We need the hinged lever that carries the upper brush wheel of a wire stripper. Datum: spindle axis; x = 0 where the idler axle's collar seats, y rearward, z up.

- Spindle: 6900 bearings (22 x 6) at x 3 to 9 and 45 to 51; a wheel flange starts at x 54.
- Hinge: 10 mm pin at y 71, z -15, in a fixed lug 22 wide, centred on x 23.5, with a 0.5 shim each side; bushes 14 outside, 10 long.
- Idler axle: M8 at y 3, z 31. At x -20 the belt pulls it with 140 N, the spindle with up to 110.
- Spring: 24 across, up to 60 N, standing at x 23.5, y 30, z 15 round a fixed upright M8 stud.
- Gap screw: ball-ended, from front below at 45 degrees, aimed at the spindle.

It swings 6.1 degrees up, and down until the spindles are 27 apart. The lower bearing boss is 25.5 across; the housing's nose beside it, at x 0 to 47, is flat 13 above the lower spindle's axis. A hood wall at x 49 is open round the spindle. Wire lifts the wheel with 45 N. Copper dust; 500 yearly.

One piece must hold spindle, hinge and idler parallel, and still let the wheels wear until their axes are 27 apart. At 500 a year a sand casting in A356 suits: the pattern is cheap, and only working faces are milled. The back is flat, with 1 degree of draft from there.

Both spindle bearings sit in one 22 bore, cut from the left as far as a 2 mm lip; a circlip groove closes the other end. The bush seats are reamed in the same set-up, which keeps spindle and hinge parallel. The boss is 25.5 across, a wall of 1.75, and leaves 1.5 to the lower boss at 27 centres. The nose is milled flat 13 below the axis for the same reason.

The fork is 23.1 wide: lug, two shims and 0.1 of play. The front edge of the stud's hole lies 30 above the hinge and 48.5 ahead of it, and moves 30 x sin 6.1° + 48.5 x (1 - cos 6.1°) = 3.46 rearward. So the hole is 15, with 3.5 a side: the arm reaches its 6.1 degrees just before it meets the stud. An ear 11 thick takes the idler's thread.

CAD program (CadQuery, mm):

```python
"""Arm."""

import math
import cadquery as cq

DRAFT = 1
STOCK, CAST_FILLET = 2, 3                           # on a casting's machined faces; in its inside corners
HEAD_W = 47
HEAD_MID = HEAD_W / 2
WHEEL_D = 32
GAP = 0.5                                           # between the wheels, as set; the screw opens it to 6.9
CENTRES = WHEEL_D + GAP
PARTING = HEAD_W + STOCK                            # the casting's back is flat; its outline is drawn there
NOSE_R = 16.5
NOSE_FLAT = 13                                      # where the noses face each other: the arm follows the wheels until they are worn to 27
CAST_EDGE = 4
BOSS_D, BOSS_END = 25.5, 53                         # the bearing bosses reach into the hood
BEARING = (10, 22, 6)                               # 6900, sealed: bore, outside, width
LIP_D, LIP_W = 19, 2
BEARING_AT = (3, BOSS_END - LIP_W - BEARING[2])
CLIP_D = 23
CLIP_GROOVE = 1.1
PIVOT_Y = 71
PIVOT_Z = 17.5
PIVOT_R, LUG_W = 11, 22
SHIM_T = 0.5
FORK_PLAY = 0.1
FORK_W = LUG_W + 2 * SHIM_T + FORK_PLAY
FORK_FROM, FORK_R = 53, 8.5
BUSH_D = 14
ARM_TOP, ARM_SEAT = 27, 17                          # top of the nose, and behind it
ARM_UNDER = -12.5                                   # behind the nose
ARM_SPARE, ARM_SPARE_DEPTH = (8.5, 19), 6           # M3 in its front, for a wire guide
EAR_W, EAR_R = 11, 10.5                             # the ear that carries the idler
IDLER_Y, IDLER_Z = 3, 31                            # from the upper spindle
STUD_Y = 30
SPRING_SEAT_D, SPRING_SEAT = 25, 2
STUD_HOLE = 15                                      # lets the arm swing


def polar(radius, degrees):
    return radius * math.cos(math.radians(degrees)), radius * math.sin(math.radians(degrees))


def bearing_bore():
    """Housing seat for two 6900, bored from the left in one setting, with a lip and a DIN 472 groove."""
    seat, groove = BEARING[1] / 2, BEARING_AT[0] - CLIP_GROOVE
    return (
        cq.Workplane("XY")
        .polyline([
            (0, 0), (0, seat + 0.4), (0.4, seat), (groove, seat), (groove, CLIP_D / 2), (BEARING_AT[0], CLIP_D / 2), (BEARING_AT[0], seat),
            (BOSS_END - LIP_W, seat), (BOSS_END - LIP_W, LIP_D / 2), (BOSS_END, LIP_D / 2), (BOSS_END, 0)])
        .close()
        .revolve(360, (0, 0, 0), (1, 0, 0))
    )


ARM_PIVOT = (PIVOT_Y, PIVOT_Z - CENTRES)


def arm_casting():
    """The ear is cast right across. Origin: upper spindle, finished left face."""
    ear_rear, ear_top, back = IDLER_Y + EAR_R, IDLER_Z + EAR_R, ARM_SEAT + 1.5
    shoulder = (STUD_Y + SPRING_SEAT_D / 2 + 5, back)
    dy, dz = polar(PIVOT_R, 45)
    eye = (ARM_PIVOT[0] + dy, ARM_PIVOT[1] + dz)
    side = (
        cq.Sketch()
        .polygon([(-NOSE_R, 0), (0, ARM_UNDER), (PIVOT_Y, ARM_UNDER), eye, shoulder, (ear_rear, back), (ear_rear, ear_top),
                  (-NOSE_R, ear_top), (-NOSE_R, 0)])
        .circle(NOSE_R)
        .push([ARM_PIVOT])
        .circle(PIVOT_R)
        .reset()
        .clean()
    )
    for corner, radius in [
        ((-NOSE_R, ear_top), NOSE_R),
        ((ear_rear, ear_top), EAR_R),
        (shoulder, EAR_R),
        ((ear_rear, back), CAST_FILLET),
        ((PIVOT_Y - PIVOT_R, ARM_UNDER), CAST_FILLET),
        ((NOSE_R, ARM_UNDER), CAST_FILLET),
    ]:
        nearest = cq.selectors.NearestToPointSelector((corner[0], corner[1], 0))
        side = side.reset().vertices(nearest).fillet(radius)
    side.reset()
    return (
        cq.Workplane("YZ")
        .placeSketch(side)
        .extrude(PARTING + STOCK, taper=DRAFT)
        .mirror("YZ")
        .translate((PARTING, 0, 0))
        .faces("<X")
        .edges()
        .fillet(CAST_EDGE)
    )


# milled on both sides, and round the bearing boss
arm = arm_casting().intersect(cq.Workplane("YZ").rect(400, 400).extrude(HEAD_W))
arm = arm.union(cq.Workplane("YZ", origin=(HEAD_W, 0, 0)).circle(BOSS_D / 2).extrude(BOSS_END - HEAD_W))

# the top, beside the ear
arm = arm.cut(
    cq.Workplane("XY", origin=(EAR_W, 0, ARM_TOP)).box(HEAD_W, 3 * NOSE_R, NOSE_R, centered=(False, True, False))
)

# over the housing's nose
arm = arm.cut(
    cq.Workplane("XY", origin=(0, 0, -NOSE_FLAT - NOSE_R)).box(HEAD_W, 2 * NOSE_R, NOSE_R, centered=(False, True, False))
)

# fork
arm = arm.cut(
    cq.Workplane("XY", origin=(HEAD_MID, FORK_FROM + HEAD_W / 2, -ARM_TOP))
    .rect(FORK_W, HEAD_W)
    .extrude(2 * ARM_TOP)
    .edges("|Z")
    .fillet(FORK_R)
)

arm = arm.cut(bearing_bore())

# reamed in line
arm = arm.cut(cq.Workplane("YZ", origin=(0, *ARM_PIVOT)).circle(BUSH_D / 2).extrude(HEAD_W))

# M8
arm = arm.cut(cq.Workplane("YZ", origin=(0, IDLER_Y, IDLER_Z)).circle(8 / 2).extrude(EAR_W))

# M3
arm = arm.cut(
    cq.Workplane("XZ", origin=(ARM_SPARE[0], -NOSE_R, ARM_SPARE[1])).circle(3 / 2).extrude(-ARM_SPARE_DEPTH)
)

# spring seat and stud hole
seat = cq.Workplane("XY", origin=(HEAD_MID, STUD_Y, ARM_SEAT - SPRING_SEAT))
arm = arm.cut(seat.circle(SPRING_SEAT_D / 2).extrude(ARM_TOP))
arm = arm.cut(seat.circle(STUD_HOLE / 2).extrude(-2 * ARM_TOP))

result = arm
```
